Two ultrasonic sensors watch the floor ahead of an indoor robot. They hang under the front of its chassis, between two swivelling castors, and the part that holds them also closes the view underneath.

- Datum: underside of the chassis, centreline, at the sensors' front plane; depth is measured downward.
- Chassis threads: M4 at x = ±12.5 mm, 15 mm behind the front plane.
- Sensors: M16 barrels 24 mm long, 14 g each, at x = ±40 mm, 30 mm down, facing forward.
- Castor pivots: x = ±145 mm, 37 mm behind the plane; each sweeps a radius of 56 mm.
- Tabs of the base covers: 3 mm thick, against the chassis's underside at x = ±42 to ±62 mm, reaching from the front to 2 mm behind the plane. Their screw heads hang 7 mm down and end 2 mm in front of it.
- The floor is 75 mm down; stay at least 15 mm above it.
- Close at least 140 mm of the width.
- Expect toe knocks and wet mopping.
- Make 150 a year.

The sensors weigh almost nothing; width, ground clearance and knocks decide the shape. A single sheet of 2 mm aluminium 5052-H32, laser-cut and bent once, gives both the foot and the hanging face. Black powder coat protects it against mopping.

The face is 160 mm wide and 53 mm deep, which leaves 22 mm to the floor. Its side edges stay about 18 mm clear of the sweeping castors. Its corners are rounded at 8 mm.

Only the middle 76 mm is bent. The wings start 6 mm down, just past the bend's 4 mm outer radius, so the bend line ends at free edges and the wings stay flat. They also pass 3 mm below the covers' tabs, and the foot ends 4 mm short of those.

The foot has two 4.5 mm holes for M4 screws, driven from below. The 16.2 mm sensor holes sit clear of the bend.

The part in CadQuery (millimetres):

```python
"""Front apron, drawn upside down: z is the depth below the chassis, and the face looks toward +y."""

import cadquery as cq

METRIC = {2: (0.4, 3.8, 1.5, 2.4, 4.2), 2.5: (0.45, 4.5, 2, 2.9, 5.2), 3: (0.5, 5.5, 2.5, 3.4, 6.2), 4: (0.7, 7, 3, 4.5, 8),
          5: (0.8, 8.5, 4, 5.5, 9.5), 6: (1, 10, 5, 6.6, 11), 8: (1.25, 13, 6, 9, 14)}

FRONT, SIDE = "XZ", "YZ"  # FRONT: corners are (x, z), its normal is -y; SIDE: corners are (y, z), its normal is +x
PANEL_W = 76
PANEL_T = 2
PANEL_FOOT = 22
PANEL_SCREWS = ((-12.5, -15), (12.5, -15))
PANEL_HOLE = 16.2
APRON_W = 160
APRON_H = 53
APRON_NECK = 6
APRON_R = 8
SONARS = ((-40, 30), (40, 30))

wings = (
    cq.Workplane(FRONT)
    .center(0, (APRON_NECK + APRON_H) / 2)
    .rect(APRON_W, APRON_H - APRON_NECK)
    .extrude(PANEL_T)
    .edges("|Y")
    .fillet(APRON_R)
)
screws = cq.Workplane("XY").pushPoints(PANEL_SCREWS).circle(METRIC[4][3] / 2).extrude(PANEL_T)
sonars = cq.Workplane(FRONT).pushPoints(SONARS).circle(PANEL_HOLE / 2).extrude(PANEL_T)

panel = (
    cq.Workplane(SIDE)
    .polyline([(-PANEL_FOOT, 0), (0, 0), (0, APRON_H), (-PANEL_T, APRON_H), (-PANEL_T, PANEL_T), (-PANEL_FOOT, PANEL_T)])
    .close()
    .extrude(PANEL_W / 2, both=True)
    .edges(cq.selectors.NearestToPointSelector((0, -PANEL_T, PANEL_T)))
    .fillet(PANEL_T)
    .edges("|X and >Y and <Z")
    .fillet(2 * PANEL_T)
    .union(wings)
    .cut(screws)
    .cut(sonars)
)

result = panel
```
